- Holds a short aluminium pipe stub beside a mast, where two suction hoses meet.
- Datum: the side edge of the mast's flat rear face, at the bracket's mid-height.
- The stub is 50.8 mm in diameter, with its axis 46 mm beyond that edge and its back level with the rear face. It reaches 88 mm below the datum and 82 mm above, and is welded on.
- Two M6 bolts pass through the mast, 26 mm in from the edge, 25 mm above and below the datum.
- A hose slides 40 mm onto each end of the stub, so those lengths stay free.
- Someone may tug a hose with 100 N.
- Indoors; 150 a year.

The pipe's back lies level with the mast's rear face, so a flat plate touches both and needs no bend. Aluminium 5052 welds to the stub and is cut by laser, holes included.

A 100 N tug backward at the stub acts 46 + 26 = 72 mm from the bolts, or 7.2 N m. Through the two 6.6 mm holes, 67 mm of the plate's 80 mm height is left. At 4 mm thick that gives 7,200 / (67 x 4² / 6) = 40 MPa, low enough even for metal softened by welding.

The 80 mm height leaves the stub free for 48 mm below and 42 mm above, so both hoses get their 40 mm. The plate is 102 mm wide: 42 mm lies on the mast, and it runs 14 mm past the pipe's line of contact, which gives room for a weld on that side.

The model, in CadQuery:

```python
"""Outlet bracket."""

import cadquery as cq

CLEAR = {3: 3.4, 4: 4.5, 5: 5.5, 6: 6.6, 8: 9, 10: 11}  # clearance holes, ISO 273
BRACKET_X = (-42, 60)
BRACKET_H = 80
BRACKET_T = 4
BRACKET_BOLT_X, BRACKET_BOLT_Z = -26, (-25, 25)

left, right = BRACKET_X
bracket = (
    cq.Workplane("XY")
    .center((left + right) / 2, 0)
    .rect(right - left, BRACKET_H)
    .extrude(BRACKET_T)
    .edges("|Z")
    .fillet(5)
)
bolt_holes = (
    cq.Workplane("XY")
    .pushPoints([(BRACKET_BOLT_X, z) for z in BRACKET_BOLT_Z])
    .circle(CLEAR[6] / 2)
    .extrude(BRACKET_T)
)

result = bracket.cut(bolt_holes)
```
